All power and signals enter a robot's base through one heavy connector on its back. This panel carries the connector and closes the window behind it.

Requirements, from the window's middle, y to the robot's left and z up:

- Window 66 mm wide and 54 mm high in a flat milled face, with M4 threads at y = ±38.5, z = ±29.
- Connector centred at y = 4, z = -6.5. Its contacts need an opening 24 mm wide and 38 mm high. Its housing has M3 threads at ±17.5 mm across and ±16 mm up from that centre, reached from inside.
- The connector weighs 0.47 kg and stands 109 mm out, with a thick cable hanging from it. It is plugged and latched by hand.
- The panel is in view, indoors and dry.
- The connector brings in the motors' 200 V. The base is earthed, and the panel, which hands can touch, must be earthed too.
- 800 a year.

The cable's weight and the push of plugging bend the panel across its window, so stiffness decides the thickness. At 3.04 mm it is eight times as stiff as the same sheet at 1.52 mm, and it still needs no ribs or flanges.

It is one flat laser-cut piece of DC01, zinc plated against rust, then powder coated because it shows. Powder all over would insulate it from the earthed base, and a loose live wire could then make it live. So only the outer face and the edges are coated: the inner face stays bare zinc, which conducts, and the milled face that it is screwed to must be free of paint. At 88 × 72 mm it overlaps the window by 11 mm at the sides and 9 mm above and below, which takes in the four M4 screws through 4.5 mm holes.

The cutout is 24 × 38 mm with 2 mm corners. Four 3.4 mm holes beside it take the connector's screws from inside. The lowest of their 5.5 mm heads stays 1.75 mm clear of the window's edge.

The model, in FreeCAD:

```python
"""Rear panel, lying flat with its outer face up.

From the window's middle, x runs up the robot and y to its left. REAR_Z and PLUG_Z are heights above the table.
"""

import FreeCAD as App
import Part
from FreeCAD import Vector

CLEAR = {3: 3.4, 4: 4.5, 5: 5.5, 6: 6.6}
BOX_R = 4
REAR_Z = 111
REAR_PANEL = (88, 72)
REAR_PANEL_T = 3.04
REAR_SCREWS = [(i * 38.5, REAR_Z + j * 29) for i in (-1, 1) for j in (-1, 1)]  # y, z
PLUG_Y = 4
PLUG_Z = 104.5
CONNECTOR_CUTOUT = (24, 38)
CONNECTOR_SCREWS = [(i * 17.5, j * 16) for i in (-1, 1) for j in (-1, 1)]
CONNECTOR_BOLTS = [(PLUG_Y + y, PLUG_Z + z) for y, z in CONNECTOR_SCREWS]
REAR_HOLES = [((z - REAR_Z, y), d) for places, d in ((REAR_SCREWS, CLEAR[4]), (CONNECTOR_BOLTS, CLEAR[3])) for y, z in places]


def rounded_plate(length, width, radius, x=0, y=0):
    """A plate of the panel's thickness, centred on x, y, with rounded corners."""
    plate = Part.makeBox(length, width, REAR_PANEL_T, Vector(x - length / 2, y - width / 2, 0))
    corners = [e for e in plate.Edges if e.BoundBox.ZLength > REAR_PANEL_T / 2]
    return plate.makeFillet(radius, corners)


panel = rounded_plate(REAR_PANEL[1], REAR_PANEL[0], BOX_R)
panel = panel.cut(rounded_plate(CONNECTOR_CUTOUT[1], CONNECTOR_CUTOUT[0], 2, PLUG_Z - REAR_Z, PLUG_Y))
for (x, y), d in REAR_HOLES:
    panel = panel.cut(Part.makeCylinder(d / 2, REAR_PANEL_T, Vector(x, y, 0)))

result = panel
Part.show(result)
```
